In a 100:1 strain wave gear, this toothed cup is sprung oval by 0.1 mm each way by a flexible bearing, 19.3 mm across when round and 3 mm wide, about 100 times a second at rated speed. Its teeth run in a fixed ring of 202 teeth, module 0.1, 30 degrees, 20.11 mm across the tips, into which the unsprung cup must slide. The shaft that it drives with up to 3.5 N m has a 13 mm face, a 3.985 mm pilot, and on a 9 mm circle two 2 mm pins at 90 and 270 degrees and six M2 threads at 0, 53, 127, 180, 233 and 307 degrees; the gear ends 15.5 mm above that face, all within a 21.5 mm bore, and 1,000 a year are needed.

The rim must flex without end and still carry torque, so the cup is thin tempered steel, 42CrMo4 at 32 HRC. It is turned from bar. Outside, holes and teeth are cut while wall and floor are thick, and the 19.3 mm bore comes last.

A 100:1 ratio against 202 teeth needs 200 here. They are stubs 3 mm wide and 20.10 mm across, so the round cup slides into the ring.

The rim under the teeth is 0.265 mm thick. Sprung by 0.1 mm it bends with about 205,000 × 0.133 × 3 × 0.1 / 9.78² = 85 MPa. The wall behind it is 0.2 mm.

The floor is 0.15 mm, because it has to follow the oval too. At 3.5 N m its shear is 78 MPa where the 0.4 mm fillet meets it. That fillet eases the step to the 2 mm boss, which takes screws and pins.

Lead-ins at the mouth and the teeth help bearing and ring on.

The part in CadQuery (millimetres):

```python
"""Flexspline. Made round, and drawn as fitted: the cam springs its rim oval, into mesh at two opposite zones."""

import math
import cadquery as cq

edge = 0.2
clear = {2: 2.2, 3: 3.4, 4: 4.5}  # ISO 273 clearance holes
dowel_slip_d = 2.02


def polar(r, angle):
    return r * math.cos(math.radians(angle)), r * math.sin(math.radians(angle))


def circle_of(pcd, count, first=0):
    return [polar(pcd / 2, first + 360 * k / count) for k in range(count)]


spline_z = 82
spline_h = 5
cup_z, boss_d, boss_h, boss_bore = 71.5, 13, 2, 4
boss_pcd = 9
boss_spots = [polar(boss_pcd / 2, middle + a) for middle in (0, 180) for a in (-53, 0, 53)]
boss_dowels = circle_of(boss_pcd, 2, 90)
module, cup_teeth, spline_teeth, face_w, pressure_angle = 0.1, 200, 202, 3, 30
deflection = module * (spline_teeth - cup_teeth) / 2
cup_tip_d, cup_root_d = module * (cup_teeth + 1), module * (cup_teeth - 1.7)
tooth_relief = 0.015  # off the cup's teeth; the cup cones, so that its mouth moves an eighth further than the balls and meshes there without backlash
cup_bore, cup_wall, mouth_lead, tooth_lead, tooth_runout = 19.3, 0.2, 0.12, 0.1, 0.15
diaphragm_t, diaphragm_fillet = 0.15, 0.4  # the wave bends it with 130 MPa, half of what the steel bears for good
coning = 0.7  # as fitted, the wall opens evenly from the diaphragm to this share of the rim's deflection
gear_top_z = spline_z + spline_h
cup_h, cup_d = gear_top_z - cup_z, cup_bore + 2 * cup_wall
bore_lead = 0.3
boss_section = [
    (boss_bore / 2 + bore_lead, 0),
    (boss_d / 2 - edge, 0),
    (boss_d / 2, edge),
    (boss_d / 2, boss_h - diaphragm_t),
    (cup_d / 2, boss_h - diaphragm_t),
    (cup_d / 2, boss_h),
    (boss_bore / 2, boss_h),
    (boss_bore / 2, bore_lead),
]


def tooth_ring(teeth, inner_d, outer_d, relief=0.0):
    """Corners of a ring of ridges, half a pitch less the relief wide on the pitch circle. At 200 teeth the involute is straight within a micron."""
    pitch_r, slope = module * teeth / 2, math.tan(math.radians(pressure_angle))
    half = lambda r: math.degrees((math.pi * module / 4 - relief / 2 - (r - pitch_r) * slope) / r)
    flanks = [(inner_d / 2, -1), (outer_d / 2, -1), (outer_d / 2, 1), (inner_d / 2, 1)]
    return [polar(r, 360 * k / teeth + side * half(r)) for k in range(teeth) for r, side in flanks]


def waved(x, y):
    """Where the cam, its long axis along x, moves a point of the cup's rim, which bends without stretching."""
    r, angle = math.hypot(x, y), math.atan2(y, x)
    return polar(r + deflection * math.cos(2 * angle), math.degrees(angle - deflection / 2 * math.sin(2 * angle) / r))


def oval(d, share=1.0):
    return d / 2 + share * deflection, d / 2 - share * deflection


def level(z):
    return cq.Workplane("XY", origin=(0, 0, z))


def oval_cone(z, d, top_z, top_d):
    return level(z).ellipse(*oval(d)).workplane(offset=top_z - z).ellipse(*oval(top_d)).loft()


def oval_lead_in(d, z, size):
    """What a chamfer takes off the oval's upper outer edge."""
    ring = level(z - 2 * size).circle(d).extrude(4 * size)
    return ring.cut(oval_cone(z - 2 * size, d + 2 * size, z + 2 * size, d - 6 * size))


rim_z = cup_h - face_w


def wall(d):
    """The cup's wall, filled to diameter d: round at the diaphragm, oval at the rim."""
    return (
        level(boss_h)
        .circle(d / 2)
        .workplane(offset=rim_z - tooth_runout - boss_h)
        .ellipse(*oval(d, coning))
        .workplane(offset=tooth_runout)
        .ellipse(*oval(d))
        .loft(ruled=True)
    )


boss_corner = cq.selectors.BoxSelector(
    (-boss_d / 2 - 0.1, -boss_d / 2 - 0.1, boss_h - diaphragm_t - 0.05),
    (boss_d / 2 + 0.1, boss_d / 2 + 0.1, boss_h - diaphragm_t + 0.05),
    boundingbox=True,
)
boss = (
    cq.Workplane("XZ")
    .polyline(boss_section)
    .close()
    .revolve(360, (0, 0), (0, 1))
    .edges(boss_corner)
    .fillet(diaphragm_fillet)
)

teeth = (
    level(rim_z)
    .polyline([waved(*corner) for corner in tooth_ring(cup_teeth, cup_root_d, cup_tip_d, relief=tooth_relief)])
    .close()
    .ellipse(*oval(cup_bore))
    .extrude(face_w)
)

part = (
    boss.union(teeth)
    .union(wall(cup_d))
    .cut(wall(cup_bore))
    .cut(oval_cone(cup_h - 2 * mouth_lead, cup_bore - 2 * mouth_lead, cup_h, cup_bore + 2 * mouth_lead))
    .cut(oval_lead_in(cup_tip_d, cup_h, tooth_lead))
    .cut(level(0).pushPoints(boss_spots).circle(clear[2] / 2).extrude(boss_h))
    .cut(level(0).pushPoints(boss_dowels).circle(dowel_slip_d / 2).extrude(boss_h))
)

result = part
```
